When a fighting robot's weapon arm is struck from the side, its two hinge plates get pushed over. Your part braces them against the cage.

Measure from the middle of the hinge line, x across and y to the rear. The hinge plates are steel, with inner faces at x = ±197. On them you may use y = 20 to 58: the bearing is ahead of that, a window behind it. Two steel posts, 19 mm square, have inner faces at x = ±178 and stand from y = 140 to 159, reaching well below hinge height. Your part may slope down 12° to meet them.

A lever swings about the hinge line between x = ±20, with a radius of 120 mm. Its pin ends reach x = ±33 at a radius of 112 mm. The arm pushes both plates the same way, with about 2 kN each. Weight matters. One is needed.

The push has to travel from the hinge plates to the posts round a swinging lever. Two diagonals and a crossbar do that in one flat piece, laser-cut from 3.04 mm S355 and welded at its four ends.

Each diagonal is 24 mm wide and runs at 30° from a hinge plate to the middle of the bar. Its end takes y = 24 to 52, between bearing and window. Under a side hit one diagonal pulls and the other pushes, each with 2 / cos 30° = 2.3 kN, or 31 MPa. Their fore-and-aft parts cancel at the bar; a very uneven split would bend it. Buckling decides the thickness: over 206 mm, with one end built in and the other held, it comes at about 5.7 kN.

The 18 mm bar joins the posts. The notch between the diagonals has a 20 mm radius at its root. At x = 20 its edge is 126 mm from the hinge, 6 mm clear of the lever.

CAD program (CadQuery, mm):

```python
"""Hinge web. A diagonal from each hinge plate to a bar between the posts. The origin is the middle of the hinge line; y runs to the rear along the web, which is welded in sloping down 12 degrees."""

import cadquery as cq
from cadquery.selectors import NearestToPointSelector

CAGE = 19.05  # square steel tube of posts and roof
STIFF = 3.04
CAGE_X = 197
WEB_ENDS = (24, 52)
WEB_CROTCH = 138
WEB_BAR = (144, 162)
WEB_NECK = 38

post = CAGE_X - CAGE
half = [(CAGE_X, WEB_ENDS[0]), (CAGE_X, WEB_ENDS[1]), (WEB_NECK, WEB_BAR[0]), (post, WEB_BAR[0]), (post, WEB_BAR[1])]
web = (
    cq.Workplane("XY")
    .workplane(offset=-STIFF / 2)
    .polyline([(0, WEB_CROTCH), *half, *[(-u, v) for u, v in half[::-1]]])
    .close()
    .extrude(STIFF)
    .edges(NearestToPointSelector((0, WEB_CROTCH, 0)))
    .fillet(20)
    .edges(NearestToPointSelector((WEB_NECK, WEB_BAR[0], 0)))
    .fillet(4)
    .edges(NearestToPointSelector((-WEB_NECK, WEB_BAR[0], 0)))
    .fillet(4)
)

result = web
```
